A battery door's sliding latch has a 4.2 mm peg that passes through a slot in a plastic cover, 4.7 mm wide and 7.2 long, and slides 3 mm along it. Behind the cover, the peg ends 0.6 mm beyond the inner face and takes a 2.2 mm thread-forming screw with a 4.2 mm head. A wave spring washer, 4.3 x 8 mm and 0.6 high as fitted, presses with 8 N there, to hold the latch by friction, and needs something to press against. A thumb pushes the latch with 10 N, 9.8 mm outside that face, and the latch pivots on an edge 3.5 mm from the peg, so the peg is pulled with 28 N and the latch must not tip. Room behind the cover is 11.6 x 16.4 mm and 3.8 deep. 2,500 a year.

The thumb's 28 N beats the spring's 8 N, so a plain washer would let the latch tip until the spring lay flat. This one has a rim that catches it first.

The spring sits in a recess 8.4 mm across and 0.5 deep. The spring is 0.6 high, so the rim stands 0.1 mm off the cover. Up to a push of 2.9 N (8 x 3.5 / 9.8) only the spring rubs. The thumb's 10 N lifts the latch; at 0.1 the rim meets the cover, stops it, and rubs along the cover too.

The rim is 11 mm across. The slot reaches 5.1 mm from the peg at either end of its travel, and a radius of 5.5 always covers it. It also fits the 11.6 mm room.

A floor 0.7 mm thick with a 2.4 mm hole lies between peg and screw head. The piece is turned from stainless 303 bar, counterbored and tumbled, so that the rim does not scrape the plastic.

The part in CadQuery (millimetres):

```python
"""Latch washer. Its rim stands round the spring washer and meets the cover when the latch has lifted 0.1. z is 0 on the peg's end and rises toward the cover, whose inner face lies at 0.6."""

import cadquery as cq

LATCH_SPRING_H = 0.6
LATCH_FLOOR = 0.7
LATCH_WASHER = [(1.2, -LATCH_FLOOR), (5.5, -LATCH_FLOOR), (5.5, LATCH_SPRING_H - 0.1), (4.2, LATCH_SPRING_H - 0.1), (4.2, 0), (1.2, 0)]

result = cq.Workplane("XZ").polyline(LATCH_WASHER).close().revolve(360, (0, 0), (0, 1))
```
